In a two-finger gripper, a rising and falling crosshead moves each finger through this connecting bar.

Requirements, from the lower pin's axis:
- Upper pin 28 mm away, parallel; both pins 2 mm
- Both ends turn on bronze bushes, 3.6 mm outside and 3.1 mm long, pressed into the bar
- Both ends work in slots 3.2 mm wide
- The bar leans from 19° to 64° off vertical; its upper side faces the space where the work sits, and should stay close to the line through the pins
- Pull or push between the pins: about 50 N in normal grip, 226 N when one finger jams
- Exposed edges must not be sharp
- 1,000 pieces a year

At 2.8 mm thick the bar has 0.2 mm a side in the slots. The bushes stand 0.15 mm proud, so they rub and the aluminium does not.

To leave room for the work, the upper edge lies only 0.5 mm above the pin line and flares into the eyes with 12 mm radii. The metal goes to the back, which runs straight from a 3 mm eye radius to a 4 mm one.

That puts the shank off the line of pull. At its narrowest it is 3.8 mm wide and 1.4 mm off the line. With 226 N, bending gives 226 × 1.4 / 5.5 = 58 MPa and direct load 23 MPa. 7075 carries that easily.

Both eyes are reamed and the outline milled in one set-up, which holds the 28 mm. The outer edges are then rounded to 1 mm from both faces.

The model, in CadQuery:

```python
"""Coupler."""

from math import asin, cos, sin, sqrt
import cadquery as cq

COUPLER_LENGTH = 28
SMALL_LEAD_IN = 0.15
COUPLER_THICK, COUPLER_EYE, COUPLER_EDGE = 2.8, 4, 1
COUPLER_HOLLOW, COUPLER_BLEND = 0.5, 12  # the shank's upper edge, from the line through its pins
COUPLER_LOWER_EYE = 3
BUSH_D = 3.6


def coupler_outline():
    """Its back runs straight from eye to eye. Its upper edge is hollowed, to keep it out of the way of the work."""
    taper = asin((COUPLER_EYE - COUPLER_LOWER_EYE) / COUPLER_LENGTH)
    eyes = [(0, COUPLER_LOWER_EYE), (COUPLER_LENGTH, COUPLER_EYE)]
    back = [(radius * cos(taper), y - radius * sin(taper)) for y, radius in eyes]

    # each blend touches the straight upper edge and the outside of its eye
    blend_x = -COUPLER_HOLLOW - COUPLER_BLEND
    lower_reach = COUPLER_BLEND + COUPLER_LOWER_EYE
    upper_reach = COUPLER_BLEND + COUPLER_EYE
    lower_y = sqrt(lower_reach**2 - blend_x**2)
    upper_drop = sqrt(upper_reach**2 - blend_x**2)
    lower_share = COUPLER_LOWER_EYE / lower_reach
    upper_share = COUPLER_EYE / upper_reach

    return (
        cq.Workplane("XY")
        .moveTo(*back[0])
        .lineTo(*back[1])
        .threePointArc(
            (0, COUPLER_LENGTH + COUPLER_EYE),
            (blend_x * upper_share, COUPLER_LENGTH - upper_drop * upper_share),
        )
        .tangentArcPoint((-COUPLER_HOLLOW, COUPLER_LENGTH - upper_drop), relative=False)
        .lineTo(-COUPLER_HOLLOW, lower_y)
        .tangentArcPoint((blend_x * lower_share, lower_y * lower_share), relative=False)
        .threePointArc((0, -COUPLER_LOWER_EYE), back[0])
        .close()
    )


coupler = (
    coupler_outline()
    .extrude(COUPLER_THICK / 2, both=True)
    .faces("|Z")
    .edges()
    .fillet(COUPLER_EDGE)
)

# bush seats, with a lead-in at both faces
coupler = (
    coupler.faces(">Z")
    .workplane(origin=(0, 0, 0))
    .pushPoints([(0, 0), (0, COUPLER_LENGTH)])
    .hole(BUSH_D)
    .faces("|Z")
    .edges("%CIRCLE")
    .filter(lambda e: abs(e.radius() - BUSH_D / 2) < 1e-6)
    .chamfer(SMALL_LEAD_IN)
)

result = coupler
```
